- The root segment of the thumb on a small robot's left hand, pulled shut by a cord and opened by springs.
- Datum: the root pin's axis, upright (z); the thumb points to -y and the palm lies on the +x side.
- Palm: a fork with a 5.5 mm slot, its floor 4.45 mm from the 2.5 mm root pin. The segment swings 45° from open and must stop itself at the open end.
- Root spring, on that pin: 3.8 mm outside, 2.25 mm wide, with 6 mm legs. One leg bears on this segment.
- Thumb tip: a tongue 5 mm thick on a 2.5 mm pin along x, at y -17. It bends 90° and has a spring of the same outside size.
- Cord: 0.6 mm thick, up to 9.7 N. It comes from the tip 2.7 mm below that pin and must leave toward the palm.
- The tip is 9.4 mm wide, and the segment should match it.
- 25 a year, for indoor use.

Two pins at right angles, two spring pockets and a slanting cord channel in a piece 26 mm long would take many set-ups to machine. Sintered PA12 gives them in one step, and the fitter drills the pin holes to size.

At the root is a tongue 5 mm thick, which leaves 0.25 mm at each side in the palm's slot. A 2.5 mm slot inside it takes the spring and leaves walls of 1.25 mm. The pin runs free in a 2.7 mm hole. A heel on the tongue meets the slot's floor when the thumb is open, and is the stop.

The far end is a fork with a 5.5 mm slot and prongs of 1.95 mm. Its 2.45 mm holes grip the tip's pin. Each end has a small window for a spring's leg.

The cord crosses the segment in a 1.8 mm channel, from the fork's floor to the side that faces the palm.

The part in build123d (millimetres):

```python
"""Left thumb base. Swings about an upright pin, from its heel's stop to the palm's side; its fork carries the thumb's tip."""

import math
from build123d import *

FINGER_HALF, FINGER_R, TONGUE_HALF, FINGER_PLAY = 4.7, 4.2, 2.5, 0.25
PHALANX = {"proximal": 12.5, "middle": 11, "tip": 12, "claw": 10, "thumb": 17}
FORK_FLOOR = FINGER_R + FINGER_PLAY
PIN_RUN = 2.7
PIN_SEAT = 2.45
CORD_R = 2.7
CORD_WAY = 1.4
THUMB_MOUTH = (FINGER_HALF, -7.5, 0)
HEEL_Z = 2.7  # the heels stop each joint at straight
SPRING_D, SPRING_LEG, SPRING_ROOM, LEG_WINDOW = 3.8, 6, 2.5, 1.2
X, Y, Z = Vector(1, 0, 0), Vector(0, 1, 0), Vector(0, 0, 1)
SKETCH_PLANES = {"x": (Plane.YZ, X), "y": (Plane.XZ, Y), "z": (Plane.XY, Z)}
FAR = 200


def outline(corners, inset=0):
    """A polygon of (u, v) or (u, v, corner radius), moved inward by inset."""
    spots = [Vector(*corner[:2]) for corner in corners]
    hand = math.copysign(1, sum(a.cross(b).Z for a, b in zip(spots, spots[1:] + spots[:1])))
    ends, edges = [], []
    for k, corner in enumerate(corners):
        a, b = (spots[k] - spots[k - 1]).normalized(), (spots[(k + 1) % len(spots)] - spots[k]).normalized()
        turn = math.atan2(a.cross(b).Z, a.dot(b))
        spot = spots[k] + (Z * hand).cross(a + b) * (inset / (1 + a.dot(b)))
        radius = max(corner[2] - inset * math.copysign(1, turn * hand), 0) if corner[2:] else 0
        run = radius * math.tan(abs(turn) / 2)
        ends.append((spot - a * run, spot + b * run))
        if run > 1e-6:
            edges.append(Edge.make_tangent_arc(ends[-1][0], a, ends[-1][1]))
    edges += [Edge.make_line(p[1], q[0]) for p, q in zip(ends, ends[1:] + ends[:1]) if (p[1] - q[0]).length > 1e-6]
    face = Face(Wire(edges))
    return face if face.normal_at().Z > 0 else -face


def rectangle(u0, u1, v0, v1, radius=0):
    return outline([(u0, v0, radius), (u1, v0, radius), (u1, v1, radius), (u0, v1, radius)])


def centred(width, height, radius=0, at=(0, 0)):
    return rectangle(at[0] - width / 2, at[0] + width / 2, at[1] - height / 2, at[1] + height / 2, radius)


def discs(d, spots=((0, 0),)):
    with BuildSketch() as sketch:
        with Locations(*spots):
            Circle(d / 2)
    return sketch.sketch


def tab(radius, length):
    """A tab with a round end about the origin, reaching to v = length."""
    end = -math.copysign(radius, length)
    return outline([(-radius, length), (-radius, end, radius), (radius, end, radius), (radius, length)])


def pad(sketch, axis, start, end, mode=Mode.ADD, at=Pos()):
    """Extrudes a sketch along x (drawn in y, z), y (drawn in x, z) or z (drawn in x, y)."""
    plane, way = SKETCH_PLANES[axis]
    extrude(at * Pos(way * start) * plane.location * sketch, abs(end - start), dir=turned(at, way * math.copysign(1, end - start)), mode=mode)


def cut(sketch, axis, start=-FAR, end=FAR, at=Pos()):
    pad(sketch, axis, start, end, Mode.SUBTRACT, at)


def trim(sketch, axis, start=-FAR, end=FAR):
    pad(sketch, axis, start, end, Mode.INTERSECT)


def facing(point, way):
    return Location(Plane(point, z_dir=way))


def turned(place, way):
    return (place * Pos(way)).position - place.position


def leg_window(way, at=Pos()):
    """The leg of a joint's spring lies in this, and presses on its roof."""
    cut(rectangle(-SPRING_ROOM / 2, SPRING_ROOM / 2, SPRING_D / 2 - LEG_WINDOW, SPRING_D / 2), "y", 0, way * (SPRING_LEG + 0.5), at)


def tongue_inside(at=Pos()):
    """A heel that meets the fork's floor at straight, and a slot for the spring, closed on the finger's back."""
    pad(outline([(1.5, 0), (FINGER_R - 0.1, 0), (FORK_FLOOR, HEEL_Z), (1.5, FINGER_R - 0.4)]), "x", -TONGUE_HALF, TONGUE_HALF, at=at)
    cut(rectangle(-FORK_FLOOR, 10, -10, SPRING_D / 2 + 0.3), "x", -SPRING_ROOM / 2, SPRING_ROOM / 2, at)
    cut(discs(PIN_RUN), "x", -FINGER_HALF, FINGER_HALF, at)
    leg_window(-1, at)


def fork_end(at):
    cut(rectangle(-10, FORK_FLOOR, -10, 10), "x", -TONGUE_HALF - FINGER_PLAY, TONGUE_HALF + FINGER_PLAY, at)
    cut(discs(PIN_SEAT), "x", -FINGER_HALF - 1, FINGER_HALF + 1, at)
    leg_window(1, at)


def finger_bar(length):
    pad(rectangle(-length - FINGER_R, FINGER_R, -FINGER_R, FINGER_R, FINGER_R), "x", -FINGER_HALF, FINGER_HALF)
    trim(centred(2 * FINGER_HALF, 2 * FINGER_R, 1.6), "y")


s = 1

length = PHALANX["thumb"]
mouth, inner = Vector(THUMB_MOUTH), Vector(0, FORK_FLOOR - length, -CORD_R)
with BuildPart() as base:
    finger_bar(length)
    cut(rectangle(-FAR, FAR, -FINGER_R - 1, FAR), "z")
    pad(tab(FINGER_R - 0.1, -length / 2), "z", -TONGUE_HALF, TONGUE_HALF)
    tongue_inside(Rot(Y=-90))
    fork_end(Pos(0, -length, 0))
    cut(discs(CORD_WAY + 0.4), "z", -1, (mouth - inner).length + 2, facing(inner, mouth - inner))  # the cord leaves on the palm's side
    if s < 0:
        mirror(about=Plane.YZ, mode=Mode.REPLACE)

result = base.part
```
